This visible part carries a robot's arm on its shoulder hub and covers the joint. Distances run outward from the flat face of the body, along the shoulder's axis.

- Body face: round, 148 mm across over its rounded edge. The moving part stays 3 to 5 mm off it, so that no finger gets in.
- Hub: 32 mm round, ending at 50 mm. From 19 mm on it has two flats, 26 mm across, facing up and down while the arm hangs. An M5 thread enters its round side at 30 mm.
- Arm: round root face of 88 mm at 54 mm, with a 24.4 mm centring hole and M4 threads 28 mm above and below the axis.
- Loads: 1.8 N m of drive torque, and 18 N m of bending when a visitor pulls the arm's tip outward.
- It swings 20° back and 60° forward.
- It should look like a smooth transition from body to arm. 100 a year.

A smooth skin outside and a strong socket inside call for a hollow shape with a deep pocket. At 100 a year I print it in PA12 powder, without a tool. The wide open rim lets the powder out.

The rim is 138 mm across and starts 4 mm off the body. The flank narrows in a slight outward curve to 90 mm at the arm, with a wall of 2.7 to 3.2 mm and a 4 mm end.

The socket grips the hub over 30 mm, with 0.25 mm of play and matching flats. The outward pull presses on those flats, 18.7 mm wide: 6 x 18,100 / (18.7 x 30²) = 6.5 MPa, low for nylon. One M5 cross screw, sunk in its own boss, holds the cone on the hub and comes out from outside.

A 24 mm spigot centres the arm. Its two screws go in from inside the cone, so none shows.

The part in CadQuery (millimetres):

```python
"""Shoulder cone. Rim on z = 0, which lies 4 outside the body's face; the arm is toward +z.

While the arm hangs, x is vertical and y level; the cross screw comes in from +y.
BOSS_FACE, CONE_AT and CROSS_SCREW_AT count along the axis from a point 196 inside the body's face.
"""

import math
import cadquery as cq

LEAD_IN = 0.5
CLEAR = {3: 3.4, 4: 4.5, 5: 5.5}  # clearance holes, ISO 273
BOSS_FACE = 196
CONE_GAP = 4  # takes up the moulded body's scatter, and lets no finger in
CONE_AT, CONE_LENGTH, CONE_R, CONE_BELLY_R, ROOT_R = BOSS_FACE + CONE_GAP, 50, 69, 60, 44
CONE_WALL, CONE_END, SOCKET_D, SOCKET_LENGTH, SOCKET_PLAY, SPIGOT_D = 3, 4, 44, 30, 0.25, 24
ARM_WALL = 2.5
ARM_SCREW_X = 28
HUB_D = 32
CROSS_SCREW_AT = 226
HUB_FLATS = 26


def polar(r, degrees):
    return r * math.cos(math.radians(degrees)), r * math.sin(math.radians(degrees))


def ring(r, count, first=0):
    """Evenly spaced places on a circle."""
    return [polar(r, first + 360 * k / count) for k in range(count)]


ARM_SCREWS = ring(ARM_SCREW_X, 2)

floor = CONE_LENGTH - CONE_END
cross = cq.Workplane("ZX", origin=(0, 0, CROSS_SCREW_AT - CONE_AT))
flank = (
    cq.Workplane("XZ")
    .moveTo(CONE_R, 0)
    .threePointArc((CONE_BELLY_R, CONE_LENGTH / 2), (ROOT_R + 1, CONE_LENGTH))
    .lineTo(0, CONE_LENGTH)
)
envelope = flank.lineTo(0, 0).close().revolve(360, (0, 0, 0), (0, 1, 0))

cone = (
    cq.Workplane("XZ")
    .moveTo(CONE_R, 0)
    .threePointArc((CONE_BELLY_R, CONE_LENGTH / 2), (ROOT_R + 1, CONE_LENGTH))
    .lineTo(0, CONE_LENGTH)
    .lineTo(0, floor - SOCKET_LENGTH)
    .lineTo(SOCKET_D / 2, floor - SOCKET_LENGTH)
    .lineTo(SOCKET_D / 2, floor)
    .lineTo(ROOT_R, floor)
    .threePointArc((CONE_BELLY_R - CONE_WALL, CONE_LENGTH / 2), (CONE_R - CONE_WALL, 0))
    .close()
    .revolve(360, (0, 0, 0), (0, 1, 0))
    .union(cross.circle(8).extrude(CONE_R))
    .intersect(envelope)
)

spigot = cq.Workplane("XY", origin=(0, 0, CONE_LENGTH)).circle(SPIGOT_D / 2).extrude(ARM_WALL)
cone = cone.union(spigot).faces(">Z").edges().chamfer(LEAD_IN)

socket = (
    cq.Workplane("XY", origin=(0, 0, floor))
    .circle(HUB_D / 2 + SOCKET_PLAY)
    .extrude(-SOCKET_LENGTH)
    .intersect(
        cq.Workplane("XY", origin=(0, 0, floor))
        .rect(HUB_FLATS + 2 * SOCKET_PLAY, SOCKET_D)
        .extrude(-SOCKET_LENGTH)
    )
)
mouth, reach = floor - SOCKET_LENGTH, SOCKET_D / 2 - 2
cone = (
    cone.cut(socket)
    .edges(cq.selectors.BoxSelector((-reach, -reach, mouth - 0.1), (reach, reach, mouth + 0.1), boundingbox=True))
    .chamfer(1)
)

cross_screw = cross.circle(CLEAR[5] / 2).extrude(CONE_R)
screw_head = cross.workplane(offset=SOCKET_D / 2).circle(9.5 / 2).extrude(CONE_R - SOCKET_D / 2)
arm_screws = (
    cq.Workplane("XY", origin=(0, 0, CONE_LENGTH))
    .pushPoints(ARM_SCREWS)
    .circle(CLEAR[4] / 2)
    .extrude(-(CONE_END + 1))
)

result = cone.cut(cross_screw).cut(screw_head).cut(arm_screws)
```
